The job is to join a delta robot's upper arm to its shoulder shaft, without play and so that it can be taken off again. Six per robot, 72 a year.

Measure from the shaft's axis along the arm. The shaft is 22 mm in diameter there, with a flat 10 mm long for a set screw; the flat faces square to the arm, and down when the arm is level. The arm is a square aluminium tube, 17 mm inside, that begins 40 mm out.

The hub turns in a slot 24 mm wide, whose ceiling lies 31 mm above the axis. It swings from 3° above level to 90° below. The motor gives 20 N m at peak, in both directions, thousands of times an hour.

A sensor faces the hub's side, at a fixed point 23 mm outward and 6 mm above the axis. The hub should cover it from level down to about 20° below, then uncover it.

A clamp takes out all play on a shaft that reverses this often. I mill the hub 16.8 mm thick from 6061-T6 flat bar: a boss 32 mm high with a 22 mm bore, and a tongue for the tube.

A 2 mm slit runs out through the back of the boss, and an M5 screw 18 mm behind the axis closes it. A second M5 thread in the boss takes the set screw on the shaft's flat, which holds the arm's angle if the clamp should slip.

The boss's far corners swing at under 29 mm, clear of the 31 mm ceiling. Its flank tapers to the tongue so that its edge passes the sensor at about 20° below level.

The tongue is 16.8 mm square and goes 44 mm into the tube, with 0.1 mm a side for epoxy. At 20 N m it sees 25 MPa, and the bond a peak pressure of 6 × 20,000 / (16.8 × 44²) = 3.7 MPa.

The part in CadQuery (millimetres):

```python
"""Arm hub. The shaft's axis is z, x runs out along the arm, and y points down when the arm is level."""

import cadquery as cq

CLEAR = {3: 3.4, 4: 4.5, 5: 5.5, 6: 6.6, 8: 9, 10: 11}  # ISO 273 medium
EDGE_BREAK = 0.5
SHOULDER_SEAT_D = 22
ARM_HUB_T, ARM_HUB_HALF, ARM_HUB_BACK, ARM_HUB_TONGUE, ARM_HUB_SCREW, ARM_HUB_SLIT = 16.8, 16, 24, 84, 18, 2
ARM_START = 40


def make_arm_hub():
    half = [(-ARM_HUB_BACK, ARM_HUB_HALF), (12, ARM_HUB_HALF), (ARM_START - 6, ARM_HUB_T / 2), (ARM_HUB_TONGUE, ARM_HUB_T / 2)]
    hub = (
        cq.Workplane("XY")
        .polyline(half + [(x, -y) for x, y in half[::-1]])
        .close()
        .extrude(ARM_HUB_T / 2, both=True)
    )
    hub = hub.edges("|Z").edges("<X or >X").fillet(2)
    hub = hub.edges("|Z").filter(lambda e: 0 < e.Center().x < ARM_START).fillet(12)

    hub = hub.cut(cq.Workplane("XY").circle(SHOULDER_SEAT_D / 2).extrude(ARM_HUB_T, both=True))
    hub = (
        hub.edges("%CIRCLE")
        .filter(lambda e: abs(e.radius() - SHOULDER_SEAT_D / 2) < 0.01)
        .chamfer(EDGE_BREAK)
    )

    slit = (
        cq.Workplane("XY")
        .box(ARM_HUB_BACK, ARM_HUB_SLIT, ARM_HUB_T, centered=(False, True, True))
        .translate((-ARM_HUB_BACK, 0, 0))
    )
    clamp = cq.Workplane("XZ", origin=(-ARM_HUB_SCREW, ARM_HUB_HALF, 0))
    grub = cq.Workplane("XZ", origin=(0, ARM_HUB_HALF, 0))
    return (
        hub.cut(slit)
        .cut(clamp.circle(5 / 2).extrude(2 * ARM_HUB_HALF + 2))
        .cut(clamp.circle(CLEAR[5] / 2).extrude(ARM_HUB_HALF - 1))
        .cut(grub.circle(5 / 2).extrude(7))
    )


result = make_arm_hub()
```
